In a rope-driven leg joint, two 3 mm wire ropes turn back round a pulley, and this part holds that pulley and draws it tight. The pulley is 53 mm across its rims and 10 mm wide at its hub, and turns on a hardened axle, 12 mm across and 18 mm long; it already lies in the ropes' loop when this part is fitted. The pull, up to 5 kN, goes into an M8 stud whose line meets the axle's middle at a right angle; the stud's anchor has its face 46 mm from the axle before tensioning, and at least 5 mm of pull-up is needed. A keeper, a U of 0.3 mm stainless sheet with bends of 1 mm inside radius, goes round the part, is clamped between its end and the anchor, and covers both ends of the axle. The ropes must not jump off when slack. Twelve are needed a year.

The pulley is already in the ropes, so the part has to go over it from one side: an open fork, with an axle that slides in by hand through 12.01 mm holes. Only the keeper holds the axle in, so the fork's end corners are rounded by 1 mm to let its bends lie close.

Milled 7075 suits twelve a year. The slot is 10.4 mm wide, which leaves the hub 0.2 mm on each side and cheeks of 3.8 mm, flush with the 18 mm axle. Beside the axle, four sections of 4 × 3.8 mm share 5 kN, which is 82 MPa.

The slot's floor lies 28 mm from the axle, 1.5 mm beyond the pulley's rim. A 3 mm rope cannot pass that gap, so the fork is its own rope guard. Behind the floor, 12 mm of solid metal takes the M8 thread, one and a half diameters deep. That puts the end face 40 mm from the axle and 6 mm from the anchor. The keeper takes 0.3 mm of this, which leaves 5.7 mm for tensioning, against the 5 mm needed.

The model, in build123d:

```python
"""Leg fork. Holds the return pulley, and its throat keeps the ropes in their seats. The tie stud in its end tensions them.
The axle slides in by hand, once the pulley lies in the ropes' bight."""

from math import atan2, cos, degrees, pi, radians, sin, sqrt
from types import SimpleNamespace as Sizes
from build123d import *

X = Vector(1, 0, 0)
LEG = Sizes(
    name="Leg", radius=40, stroke=105, rope=3, ropes=(-1.6, 1.6), plane=19, idler_r=25,
    main=(49, 59), guide=(-29, -25), drum=(14, 48.5), drum_d=83, hub=None, barrel=(9, 18), lead_off=(-45, 5), bend=15, neck=7, slit=3.2,
    pin=20, pin_bore=11, pin_head=(34, 2.5), pin_end=8, bearing=(20, 42, 15), race=((38, 3), (33, 15)), inner_face=28, bearing_at=(15, 33.5), seats=(30, 33.5), spacer=26, lock_nut=(32, 6),
    hub_screw=6, hub_tap=15.5, hub_circle=31, hub_index=(45, 90), hub_holes=(0, 90, 180, 270), hub_dowels=(), dowel=(6, 16),
    screw=16, lead=5, bore=7, journal=12, nut_at=136, nut=28, nut_gap=4, overrun=3.5, collar=(34, 3), nose=26, nut_bearing=(30, 47, 18),
    housing=54, wall=4, foot=(14, 8), mount=5, mount_length=20, mount_y=20, mount_z=(6, -7), dowel_y=8, lid=5, lid_screw=4, lid_pitch=43,
    motor=(44, 76), encoder=(36, 12), shaft=6, pilot=(20, 2), motor_x=-2, centres=55.1, motor_screw=4, motor_pitch=34,
    tooth=3, teeth=(50, 20), belt=9, belt_back=1.2, wheel_hub=40, recess=29, coupling=(25, 32), grip=10, spigot=12, yoke=10, yoke_web=3, yoke_boss=20, roller=(10, 4), stud=5,
    idler_w=10, axle=(12, 18), needle=16, fork=(20, 18), fork_end=12, tie=8, tie_nut=(6.5, 8), tie_length=35, take_up=6,
    post=Sizes(thick=8, y=(-8, 13), top=8, finger=14, heel=(13, 16, 7), dowel=4.5, screw=8, screw_length=16),
    sleeve=9.1, plug=10, plug_pitch=0.75, stop_pin=(8, 16), stop_r=28.5, stop_arc=180,
    lead_window=(72, -15, 26, 20), rated=40, peak=80, speed=242, amps=4.6, wire="AWG18", bus_wire="AWG18", contact=7, clip=5.2,
)
ARM = Sizes(
    name="Arm", radius=30, stroke=68, rope=2, ropes=(-1.1, 1.1), plane=15, idler_r=17,
    main=(36, 44), guide=(-14.5, -11.5), drum=(0, 35.5), drum_d=62, hub=(48, 11), barrel=(7, 11), lead_off=(-48, 15), bend=10, neck=5.5, slit=3.4,
    pin=15, pin_bore=9, pin_head=(24, 2), pin_end=0.5, bearing=(15, 28, 7), race=((24, 0.3), (21, 7)), inner_face=21, bearing_at=(6, 28.5), seats=(13, 28.5), spacer=20, lock_nut=(25, 5),
    hub_screw=4, hub_tap=12.5, hub_circle=19, hub_index=(0, 60), hub_holes=(60, 120, 240, 300), hub_dowels=(30, 150, 210, 330), dowel=(4, 12),
    screw=10, lead=2, bore=4.6, journal=8, nut_at=88, nut=19, nut_gap=3, overrun=2.5, collar=(23, 2), nose=17, nut_bearing=(20, 32, 14),
    housing=38, wall=3, foot=(10, 7), mount=4, mount_length=14, mount_y=14, mount_z=(4.5, -5), dowel_y=5.5, lid=3, lid_screw=3, lid_pitch=30,
    motor=(30, 60), encoder=(26, 11), shaft=4, pilot=(12, 1.5), motor_x=4, centres=36.6, motor_screw=3, motor_pitch=23,
    tooth=2, teeth=(48, 16), belt=6, belt_back=0.7, wheel_hub=26, recess=22, coupling=(20, 25), grip=8, spigot=10, yoke=7, yoke_web=2, yoke_boss=15, roller=(7, 3), stud=3,
    idler_w=8, axle=(8, 13), needle=12, fork=(14, 13), fork_end=8, tie=5, tie_nut=(4, 5.1), tie_length=25, take_up=5,
    post=Sizes(thick=6, y=(-4.5, 9.5), top=4.5, finger=10, heel=(10, 10, 5), dowel=3.5, screw=5, screw_length=12),
    sleeve=6.1, plug=7, plug_pitch=0.5, stop_pin=(6, 12), stop_r=21, stop_arc=165,
    lead_window=(39, -12, 20, 18), rated=27, peak=36, speed=148, amps=1.8, wire="AWG20", bus_wire="AWG22", contact=4, clip=4,
)
IDLER_TILT = 30  # sets the return strand beside the screw strand, clear of the motors
KEEPER = Sizes(thick=0.3, bend=1)
SEAT = 0.02
for k in (LEG, ARM):
    k.back_plane = k.plane + k.idler_r
    k.rim_at = k.hub[1] if k.hub else k.drum[0]
    k.stop_depth = k.stop_pin[1] - (k.main[1] - k.main[0])
    k.dowel_hole = k.dowel[0] + SEAT / 2
    k.groove, k.ridge = 4 * k.ropes[1], 0.3 * k.rope
    k.lid_at = k.nut_at + k.collar[1] + k.nut_bearing[2]
    k.housing_at = k.lid_at - k.nut_bearing[2] - k.wall
    k.belt_at = k.lid + 2.5
    k.wheels = [round(n * k.tooth / pi - k.tooth / 4, 2) for n in k.teeth]
    k.coupling_at = k.nut_at + k.nut + k.nut_gap
    k.yoke_at = k.coupling_at + k.coupling[1] + k.yoke_web - k.yoke / 2
    k.screw_length = k.stroke + k.nut + k.nut_gap
    k.nose_length = k.nut_at + k.nut - k.lid_at
    k.passage = k.barrel[0] + 0.5
    k.idler_d = 2 * k.idler_r + k.rope
    k.idler_x = k.plane + k.idler_r * sin(radians(IDLER_TILT))
    k.idler_y = -k.radius + k.idler_r * cos(radians(IDLER_TILT))
    k.fork_reach = k.idler_d / 2 + 1.5 + k.fork_end
    k.post_reach = k.fork_reach + k.take_up
    k.post.screw_at = (k.post.thick + k.post.heel[0] / 2, k.post.y[0] + k.post.heel[1] / 2)
    k.motor_y = -k.radius + sqrt(k.centres ** 2 - (k.plane - k.motor_x) ** 2)
    k.belt_angle = degrees(atan2(-(k.motor_y + k.radius), k.motor_x - k.plane))


def drill(places, along, d, depth):
    if places:
        add([Solid.make_cylinder(d / 2, depth, Plane(at, z_dir=along)) for at in places], mode=Mode.SUBTRACT)


def outline(points, radius=0):
    """A face through corner points, rounded by radius; a point's third number is a radius of its own."""
    with BuildSketch(mode=Mode.PRIVATE) as sketch:
        corners = [p[:2] for p in points]
        turn = sum(a[0] * b[1] - a[1] * b[0] for a, b in zip(corners, corners[1:] + corners[:1]))
        Polygon(*(corners if turn > 0 else corners[::-1]), align=None)
        for p in points:
            if r := p[2] if len(p) > 2 else radius:
                fillet(sketch.vertices().sort_by_distance((p[0], p[1], 0))[0], r)
    return sketch.sketch


def slab(face, start, end, plane=Plane.XY, mode=Mode.ADD):
    """Extrudes a face on that plane, from one offset to another."""
    extrude(plane.offset(start) * face, amount=end - start, dir=plane.z_dir, mode=mode)


k = LEG

(wide, thick), gap, throat = k.fork, k.idler_w / 2 + 0.2, k.fork_reach - k.fork_end
with BuildPart() as p:
    slab(outline([(-wide / 2 - 1, -thick / 2), (k.fork_reach, -thick / 2, KEEPER.bend), (k.fork_reach, thick / 2, KEEPER.bend), (-wide / 2 - 1, thick / 2)]), -wide / 2, wide / 2, Plane.XZ)
    slab(outline([(-wide, -gap), (throat, -gap, 2.2), (throat, gap, 2.2), (-wide, gap)]), -wide / 2, wide / 2, Plane.XZ, Mode.SUBTRACT)
    Hole((k.axle[0] + SEAT / 2) / 2)
    drill([(k.fork_reach, 0, 0)], -X, k.tie, k.fork_end + 1)

result = p.part
```
